A survey drone's lift motors sit at the ends of two booms, and each boom bolts up under a wing. Something must fill the space between the boom's metal tube and the wing. The datum is the front bolt; distances are aft, heights from the tube's axis.
- Tube: 23.8 across, level from −50 to 165, bending down 5° beyond. It is already bent when this part goes on.
- Wing underside: about 16 mm up at the front bolt and 23 at the rear one, at 171.
- Wing seats: 12.2 mm wide and about 9 deep over both bolts, ending at heights 25 and 32; the front one is 1.2 longer than wide, along the boom. M5 screws come down through them.
- Two motor plugs at 96.5 and 137.5, facing up, inside a foam seal 3 wide and 3 thick, squeezed to 2.1.
- The boom's outer shell leaves about 31 mm of width.
- One motor alone may push up with 113 N, 517 mm ahead of the front bolt.
- Two per aircraft: 300 a year.

One motor pushing alone tries to lever the boom off the wing. It turns about the front spigot, whose top bears on the end of its seat: the moment there is 113 N × 0.517 m = 58 N m. The rear screw, 171 mm behind, holds it with about 340 N, which is modest for an M5 insert in nylon.

The core is a saddle, 255 mm long, of sintered PA12. It covers only the tube's upper half, so it drops onto the bent tube and is bonded along it. Its top follows the wing's underside, at least 0.1 mm clear of it, and the spigots carry the thrust.

Two 12 mm spigots with chamfered tips rise about 9 mm into the wing's seats, and each is bored 6 mm for its insert. They align the boom before the plugs meet. Pockets hold the plugs, and a recess round them sets the foam to 2.1 mm.

The part in build123d (millimetres):

```python
"""Pylon core. x runs across from the boom's middle, y aft from the aircraft's nose, z up from the floor.

The front bolt is at y = 647 and the tube's axis at z = 281.
"""

from bisect import bisect
from functools import cache
from math import cos, hypot, pi, radians, sin, sqrt, tan
from build123d import *

BOND = 0.16  # glue line
SEAM = BOND / 2  # each half shell stops this far from its parting
LEAD_IN = 0.8
ROOT_X, ROOT_Y, WING_Z = 150, 537, 308
SKIN = 1
BOOM_X = 516
BOOM_D = 29
BOOM_WALL = 1.3
BOOM_SLOPE = 5
PODS = [(128, 240, 1), (1212, 246, -1)]  # y, z, and the way toward the wing
POD_ROWS = [(-93, 3, 3), (-88, 10, 7), (-76, 19, 13), (-48, 34, 23), (0, 44, 29), (47, 36, 24), (87, 22, 17), (108, 16.5, 15), (130, 14.5, 14.5)]  # along, half width, half height
PYLON_ROWS = [(535, 15, 260, 294, 2.1), (565, 16, 263, 305, 2.3), (600, 17, 265, 317, 2.5), (730, 17, 267, 324, 2.5), (830, 17, 264, 322, 2.5),
              (870, 16, 261, 308, 2.3), (900, 15, 258, 292, 2.1)]
PYLON_ENDS, BOOM_SCREWS = (500, 930), (647, 818)
HINGE_SUNK = 3
MOTOR_PLUG_L = 39
PLUG_PAIR = 8.4
PLUG_Y = 764
BOOM_PLUG_Z = 299
MOTOR_PLUG_PITCH = 41
SEAL_W = 3
PYLON_SEAL_T = 2.1
BOOM_PILOTS = (306, 313)
PILOT_D = 12
PYLON_CORE = (590, 845)
TUBE_FROM = 42
SPLICE_D = 23.81
SPLICE_Z = 281
SPLICE_LAP = 80
SPLICE_RADIUS = 120


def box(x0, x1, y0, y1, z0, z1):
    return Solid.make_box(x1 - x0, y1 - y0, z1 - z0, Plane((x0, y0, z0)))


def rod(d, z0, z1, at=Location()):
    return at * Solid.make_cylinder(d / 2, z1 - z0, Plane((0, 0, z0)))


def point(at, x=0, y=0, z=0):
    return (at * Pos(x, y, z)).position


def way(at, x=0, y=0, z=0):
    return point(at, x, y, z) - at.position


def flipped(v):
    return Vector(-v.X, v.Y, v.Z)


def across(at):
    """The same place on the right-hand side."""
    return Plane(flipped(at.position), flipped(way(at, x=-1)), flipped(way(at, z=1))).location


def both(places, turn=Location()):
    """The left-hand places, then the right-hand ones."""
    return [*places, *(across(at) * turn for at in places)]


def curve(points, closed=False):
    return Edge.make_spline([Vector(p) for p in points], periodic=closed, parameters=list(range(len(points) + closed)))


def ring(*edges):
    """Closes a chain of edges with straight lines."""
    links = [Edge.make_line(a @ 1, b @ 0) if (a @ 1 - b @ 0).length > 1e-6 else None for a, b in zip(edges, (*edges[1:], edges[0]))]
    return Wire([e for pair in zip(edges, links) for e in pair if e])


def sideways(outline, reach=200):
    """A side view, drawn at x = 0, as a solid through both sides."""
    return Solid.extrude(Pos(-reach, 0, 0) * Face(outline), (2 * reach, 0, 0))


class Batten:
    """Smooth curves through rows, over their first column. They never overshoot, unless faired like a bent batten."""

    def __init__(self, rows, fair=False):
        self.rows, self.ys = rows, [r[0] for r in rows]
        steps = [b - a for a, b in zip(self.ys, self.ys[1:])]
        rates = [[(v - u) / h for u, v in zip(a, b)] for a, b, h in zip(rows, rows[1:], steps)]
        self.slopes = [rates[0], *([2 * p * q / (p + q) if p * q > 0 else 0 for p, q in zip(a, b)] for a, b in zip(rates, rates[1:])), rates[-1]]
        for _ in range(20 * fair):
            self.slopes[0] = [(3 * r - s) / 2 for r, s in zip(rates[0], self.slopes[1])]
            for k, (g, h) in enumerate(zip(steps, steps[1:]), 1):
                self.slopes[k] = [(h * (3 * p - a) + g * (3 * q - b)) / (2 * (g + h))
                                  for p, q, a, b in zip(rates[k - 1], rates[k], self.slopes[k - 1], self.slopes[k + 1])]

    def row(self, y):
        k = min(max(bisect(self.ys, y) - 1, 0), len(self.ys) - 2)
        h = self.ys[k + 1] - self.ys[k]
        t = (y - self.ys[k]) / h
        return [(1 + 2 * t) * (1 - t) ** 2 * a + t * (1 - t) ** 2 * h * p + t * t * (3 - 2 * t) * b + t * t * (t - 1) * h * q
                for a, b, p, q in zip(self.rows[k], self.rows[k + 1], self.slopes[k], self.slopes[k + 1])][1:]


class Hull(Batten):
    """A streamlined body along y through its rows. inset is a depth under its outer face."""

    def __init__(self, rows, stations, fair=False):
        super().__init__(rows, fair)
        self.stations = stations

    def sizes(self, y, inset=0):
        """Half width, half height, height of the middle, fullness."""
        wide, keel, crown, full = self.row(y)
        side, under, over, _ = (inset * hypot(1, b - a) for a, b in zip(self.row(y - 0.5), self.row(y + 0.5)))
        return max(wide - side, 0.4), max((crown - over - keel - under) / 2, 0.4), (crown - over + keel + under) / 2, full

    def half_width(self, y, z, inset=0):
        wide, high, mid, full = self.sizes(y, inset)
        return wide * max(1 - abs((z - mid) / high) ** full, 0) ** (1 / full)

    def height(self, x, y, side=1, inset=0):
        wide, high, mid, full = self.sizes(y, inset)
        return mid + side * high * max(1 - abs(x / wide) ** full, 0) ** (1 / full)

    def on_flank(self, y, z):
        x = self.half_width
        normal = Vector(2, x(y - 1, z) - x(y + 1, z), x(y, z - 1) - x(y, z + 1))
        return Plane((x(y, z), y, z), Vector(0, 0, 1).cross(normal), normal).location

    def on_crown(self, x, y, side=1):
        z = lambda u, v: self.height(u, v, side)
        return Plane((x, y, z(x, y)), z_dir=Vector(z(x - 1, y) - z(x + 1, y), z(x, y - 1) - z(x, y + 1), 2) * side).location

    def points(self, y, inset, seam=0):
        """Round a section from the right flank over the crown."""
        wide, high, mid, full = self.sizes(y, inset)
        turns = [(-cos(k * pi / 12), sin(k * pi / 12)) for k in range(24)]
        return [Vector(seam + (wide - seam) * c * (r := (abs(c) ** full + abs(s) ** full) ** (-1 / full)), y, mid + high * s * r) for c, s in turns]

    def section(self, y, inset=0):
        return Wire([curve(self.points(y, inset), closed=True)])

    def flank(self, y, inset=0):
        """The left half of a section, from the seam at the crown to the seam at the keel."""
        points = self.points(y, inset, SEAM)
        pace = curve(points, closed=True).geom_adaptor().DN(6, 1).X()
        return Edge.make_spline(points[6:19], [Vector(pace, 0, 0), Vector(-pace, 0, 0)], parameters=list(range(13)), scale=False)

    def half_shell(self, wall):
        return Solid.make_loft([ring(self.flank(y), self.flank(y, wall).reversed()) for y in self.stations])

    @cache
    def solid(self, inset=0, y0=-1e4, y1=1e4):
        first, last = max(bisect(self.stations, y0) - 3, 0), bisect(self.stations, y1) + 3
        return Solid.make_loft([self.section(y, inset) for y in self.stations[first:last]])


def spaced(*marks):
    """Stations from marks that alternate place, step, place."""
    out = []
    for a, step, b in zip(marks[::2], marks[1::2], marks[2::2]):
        count = max(round((b - a) / step), 1)
        out += [a + (b - a) * k / count for k in range(count)]
    return [*out, marks[-1]]


def foil_point(part, side, chord, camber, thick, out=0):
    """y and z on a NACA four-digit section at that part of its chord, out beyond the inside of the skin."""
    def spot(u):
        t = u * u
        mean = camber * (1 - ((t - 0.4) / (0.4 if t < 0.4 else 0.6)) ** 2)
        half = 5 * thick * (0.2969 * u - 0.126 * t - 0.3516 * t ** 2 + 0.2843 * t ** 3 - 0.1036 * t ** 4)
        return Vector(t * chord, (mean + side * half) * chord + side * SEAM * t)
    here = spot(sqrt(part))
    along = (spot(sqrt(part) + 1e-4) - spot(sqrt(part) - 1e-4)).normalized()
    return here.X - side * along.Y * out, here.Y + side * along.X * out


def foil_points(side, chord, camber, thick, out=0, start=0, end=1):
    return [foil_point((sqrt(start) + (sqrt(end) - sqrt(start)) * k / 14) ** 2, side, chord, camber, thick, out) for k in range(15)]


def foil(chord, camber, thick, out=0, start=0, end=1):
    """The section in the YZ plane, its leading edge at the origin."""
    upper, lower = ([(0, y, z) for y, z in foil_points(side, chord, camber, thick, out, start, end)] for side in (1, -1))
    return ring(curve(upper[::-1]), curve(lower)) if start else ring(curve(upper[::-1] + lower[1:]))


class Panel:
    """A straight-tapered left wing or tail panel: x runs out along it from the leading edge of its root."""

    def __init__(self, at, span, root, tip, sweep, camber, thick, spar, hinge, flap_from, flap_to, hinges, horn, throw, droop):
        self.at, self.span, self.root, self.tip, self.sweep, self.camber, self.thick = at, span, root, tip, sweep, camber, thick
        self.spar, self.hinge, self.flap_from, self.flap_to = spar, hinge, flap_from, flap_to
        self.hinges, self.horn, self.throw, self.droop = hinges, horn, throw, droop

    def chord(self, x):
        return self.root + (self.tip - self.root) * x / self.span

    def nose(self, x):
        return Pos(x, self.sweep * x / self.span, 0)

    def spot(self, x, part, side, out=0):
        return point(self.nose(x), 0, *foil_point(part, side, self.chord(x), self.camber, self.thick, out))

    def middle(self, x, part):
        return (self.spot(x, part, 1) + self.spot(x, part, -1)) / 2

    def depth(self, x, part):
        return (self.spot(x, part, 1) - self.spot(x, part, -1)).Z

    def part_at(self, x, y):
        return (y - self.nose(x).position.Y) / self.chord(x)

    def on_skin(self, x, part, side=1, out=SKIN):
        """A place on the skin: x along the span, z outward."""
        here = self.spot(x, part, side, out)
        along = self.spot(x + 1, part, side, out) - here
        return Plane(here, along, along.cross(self.spot(x, part + 1e-3, side, out) - here) * side).location

    def section(self, x, out=0, start=0, end=1):
        return self.nose(x) * foil(self.chord(x), self.camber, self.thick, out, start, end)

    def solid(self, x0, x1, out=0, start=0, end=1):
        return Solid.make_loft([self.section(x, out, start, end) for x in (x0, x1)], ruled=True)

    @cache
    def hinge_at(self, x):
        """On the hinge line: x along it, y along the top of the control surface at neutral."""
        top = self.spot(x, self.hinge, 1, SKIN)
        along = self.spot(x + 1, self.hinge, 1, SKIN) - top
        return Plane(top, along, along.cross(self.spot(x, 1, 1, SKIN) - top)).location * Pos(0, 0, -HINGE_SUNK)

    def level_at(self, x):
        """The same place, with y in the panel's own plane."""
        along = way(self.hinge_at(x), x=1)
        return Plane(self.hinge_at(x).position, along, along.cross(Vector(0, 0, 1).cross(along))).location

    def flap_at(self, x):
        return self.hinge_at(x) * Rot(-self.droop, 0, 0)


def boom_rows():
    rise, radius, rows = tan(radians(BOOM_SLOPE)), BOOM_D / 2, list(PYLON_ROWS)
    for (y, z, inward), end in zip(PODS, PYLON_ENDS):
        straight = [(along, radius, radius) for along in (POD_ROWS[-1][0] + 20, abs(end - y) - 20, abs(end - y))]
        rows += [(y + inward * along, wide, z + along * rise - high, z + along * rise + high, 2.2 if wide > 20 else 2) for along, wide, high in POD_ROWS + straight]
    return sorted(rows)


BOOM = Hull(boom_rows(), spaced(35, 2.5, 40, 6, 52, 10, 80, 14, 290, 27, 480, 17, 600, 29, 830, 17, 950, 25, 1050, 14, 1260, 10, 1288, 6, 1300, 2.5, 1305))
WING = Panel(Pos(ROOT_X, ROOT_Y, WING_Z), span=1718, root=355, tip=173, sweep=148, camber=0.03, thick=0.115,
             spar=0.45, hinge=0.78, flap_from=890, flap_to=1668, hinges=(930, 1180, 1400, 1620), horn=1150, throw=20, droop=10)
POD_AT = [Pos(0, y, z) * Rot(0, 0, 90 - 90 * inward) * Rot(BOOM_SLOPE, 0, 0) for y, z, inward in PODS]  # in a boom; y points to the wing
BOOM_AT = both([Pos(BOOM_X, 0, 0)])


def pair(at, apart):
    return [at * Pos(x * apart / 2, 0, 0) for x in (1, -1)]


def splice_corners():
    """The centre line of a boom's splice: its front end, both bends, its rear end."""
    ends = [point(at, z=length - SPLICE_LAP) for at, length in map(boom_tube, (0, 1))]
    return [ends[0], *(Vector(0, y + inward * (SPLICE_Z - z) / tan(radians(BOOM_SLOPE)), SPLICE_Z) for y, z, inward in PODS), ends[1]]


def boom_tube(k):
    """Its place in the boom, with z toward the wing, and its length."""
    length = round(abs(PYLON_CORE[k] - PODS[k][0]) / cos(radians(BOOM_SLOPE)) - TUBE_FROM - 2)
    return POD_AT[k] * Pos(0, TUBE_FROM, 0) * Rot(-90, 0, 0), length


MATE = Pos(0, 0, PLUG_PAIR) * Rot(180, 0, 0)
MOTOR_PLUG_YS = (PLUG_Y - MOTOR_PLUG_PITCH / 2, PLUG_Y + MOTOR_PLUG_PITCH / 2)
BOOM_SOCKETS = [Pos(BOOM_X, y, BOOM_PLUG_Z) * Rot(0, 0, 90) * MATE for y in MOTOR_PLUG_YS]
BOOM_POCKET = MOTOR_PLUG_PITCH + MOTOR_PLUG_L + 2


def plug_seat(at, length):
    """Cutters for a D-sub connector: room for the pair, a window for its body and pilot holes."""
    return [at * box(-length / 2 - 1, length / 2 + 1, -7, 7, 0, PLUG_PAIR + 6), at * box(6.5 - length / 2, length / 2 - 6.5, -5.8, 5.8, -15, 1),
            *(rod(1.8, -8, 1, screw) for screw in pair(at, length - 6))]


def seal_ring(at, length, z0, z1):
    """A band round the mouth of a connector's pocket of that length."""
    with BuildPart() as band:
        with BuildSketch(Plane.XY.offset(z0)):
            RectangleRounded(length + 2 + 2 * SEAL_W, 16 + 2 * SEAL_W, SEAL_W + 2)
            RectangleRounded(length + 2, 16, 2, mode=Mode.SUBTRACT)
        extrude(amount=z1 - z0)
    return at * band.part


def pilot(at, length):
    """A spigot with a lead-in, down from its top."""
    r = PILOT_D / 2
    return at * turned((0, 0), (r - LEAD_IN, 0), (r, -LEAD_IN), (r, -length), (0, -length))


def under_wing(x, out):
    """Side view of all that lies above the wing's underside."""
    under = curve([(0, *tuple(point(WING.at, *WING.spot(x - ROOT_X, (k / 14) ** 2, -1, out)))[1:]) for k in range(15)])
    return ring(under, Edge.make_line(under @ 1 + Vector(0, 0, 40), under @ 0 + Vector(0, 0, 40)))


def pylon_band(gap):
    """The band round a pylon's plugs, from that far under the wing upward."""
    return seal_ring(Pos(0, PLUG_Y, BOOM_PLUG_Z) * Rot(0, 0, 90), BOOM_POCKET, -10, 20) & sideways(under_wing(BOOM_X, SKIN + gap))


def splice_rod(radius):
    with BuildPart() as bar:
        with BuildLine() as path:
            FilletPolyline(*splice_corners(), radius=SPLICE_RADIUS)
        with BuildSketch(Plane(splice_corners()[0], (1, 0, 0), way(boom_tube(0)[0], z=1))):
            Circle(radius)
        sweep(path=path.wire())
    return bar.part


def turned(*profile):
    with BuildPart() as part:
        with BuildSketch(Plane.XZ):
            Polygon(*profile, align=None)
        revolve(axis=Axis.Z)
    return part.part


# A saddle, bonded over the splice (the boom's metal tube); its spigots bear in the wing's seats
pilots, radius = [Pos(0, y, z) for y, z in zip(BOOM_SCREWS, BOOM_PILOTS)], (SPLICE_D + BOND) / 2
with BuildPart() as core:
    add(sideways(Wire.make_polygon([*(p + (0, 0, 1) for p in splice_corners()), *((0, y, 330) for y in PYLON_ENDS[::-1])]), 20))
    add(box(-30, 30, *PYLON_CORE, 250, 340), mode=Mode.INTERSECT)
    add(BOOM.solid(BOOM_WALL + BOND), mode=Mode.INTERSECT)
    add(sideways(under_wing(BOOM_X - 15, SKIN + 0.1)), mode=Mode.SUBTRACT)
    add([pilot(at, 12) for at in pilots])
    add([splice_rod(radius), pylon_band(PYLON_SEAL_T)], mode=Mode.SUBTRACT)
    add([rod(6, -11, 1, at) for at in pilots], mode=Mode.SUBTRACT)
    add([cutter for socket in BOOM_SOCKETS for cutter in plug_seat(BOOM_AT[0].inverse() * socket * MATE, MOTOR_PLUG_L)], mode=Mode.SUBTRACT)

result = core.part
```
